In a plug-together toy figure, one beam lies across each end of the torso, as shoulders and as hips.

- Holes are needed on the centre line at 0, ±10, ±20 and ±30 mm: the neck or waist in the middle, torso pins at 10 and 20, arms at 30.
- The building system fixes each hole: 10 mm through, 7.3 mm bore, opening to 8 mm over 0.85 mm at both faces.
- Split pegs enter from either face. They are 4.8 mm long, with sprung pads 3.2 to 3.6 mm deep. The neck's peg goes in from one face, and its pads lie 7.3 to 7.7 mm deep.
- Pegs are held by friction alone and push outward for years. Only the waist's pin also has barbs, which hook behind the far mouth.
- Another beam may pivot 10 mm beyond the end hole and must swing past.
- Opaque colour, indoor use, falls from a table.

Yearly need: 100,000.

Everything hangs on the bores, because friction is all that holds nearly every peg. A moulded hole wants draft, but a pad on a sloping wall would creep out. So each bore has a straight land from 2.3 to 3.9 mm below either face, and draft only beside it. Short pegs press there from their own side, and the neck's long peg reaches the far land.

The beam is 9.9 mm wide with round ends, so two ends pivoting 10 mm apart pass with 0.1 mm between them. That makes it 69.9 mm long and leaves about 1.3 mm of wall beside each bore.

Between the holes the plastic would be thick and would sink, and that would pull the bores out of round. Three-cornered pockets, 3.5 mm deep from both faces, even out the walls.

It is moulded in ABS, which is stiff, tough and takes colour well. Core pins from both mould halves meet in the middle of each hole, and the outside parts at its lower edge. Nothing is undercut, so the mould needs no slides.

The part in CadQuery (millimetres):

```python
"""Long beam."""

from math import radians, tan
import cadquery as cq

PITCH = 10
HALF = PITCH / 2
BEAM_W = 9.9  # rounded ends on neighbouring pivots just pass each other
MOUTH_D, MOUTH_DEEP, MOUTH_DRAFT = 8, 0.85, 3
BORE_D, LAND_AT, LAND_TO = 7.3, 2.3, 3.9  # the land that the pads press on has no draft
FINE_DRAFT = 0.55
EDGE_R = 0.3
CORE_BASE, CORE_TIP, CORE_Y, CORE_DEEP = 2.8, 2.2, 3.9, 3.5  # three-cornered core-outs between a beam's holes


def slope(angle):
    return tan(radians(angle))


def turned(points):
    """An outline of (radius, z) points turned about z."""
    return cq.Workplane("XZ").polyline(points).close().revolve(360, (0, 0, 0), (0, 1, 0))


def socket_side(depth):
    """Mouth and land of the system's socket as (radius, depth) points, down to depth."""
    r, mouth, entry = BORE_D / 2, MOUTH_D / 2 - MOUTH_DEEP * slope(MOUTH_DRAFT), BORE_D / 2 + (LAND_AT - MOUTH_DEEP) * slope(FINE_DRAFT)
    side = [(MOUTH_D / 2, 0), (mouth, MOUTH_DEEP), (entry, MOUTH_DEEP + mouth - entry)]
    return [*side, (r, LAND_AT), (r, LAND_TO), (r - (depth - LAND_TO) * slope(FINE_DRAFT), depth)]


def through_socket(length):
    """A socket with a mouth at each end, about z = 0."""
    top = length / 2
    side = socket_side(top)
    return turned([(0, top), *[(r, top - d) for r, d in side], *[(r, d - top) for r, d in side[-2::-1]], (0, -top)])


holes = 7

beam = (
    cq.Workplane("XY", origin=(0, 0, -HALF))
    .slot2D((holes - 1) * PITCH + BEAM_W, BEAM_W)
    .extrude(PITCH, taper=FINE_DRAFT)
)

socket = through_socket(PITCH).val()
sockets = cq.Workplane("XY").rarray(PITCH, PITCH, holes, 1).eachpoint(lambda loc: socket.moved(loc))

core_outline = (
    cq.Sketch()
    .rarray(PITCH, PITCH, holes - 1, 1)
    .polygon([
        (-CORE_BASE / 2, CORE_Y),
        (0, CORE_Y - CORE_TIP),
        (CORE_BASE / 2, CORE_Y),
        (-CORE_BASE / 2, CORE_Y),
    ])
    .reset()
    .vertices()
    .fillet(EDGE_R)
    .reset()
)
cores = (
    cq.Workplane("XY", origin=(0, 0, -HALF))
    .placeSketch(core_outline)
    .extrude(CORE_DEEP, taper=FINE_DRAFT)
    .mirror("XZ", union=True)
)

result = beam.cut(sockets).cut(cores).cut(cores.mirror("XY"))
```
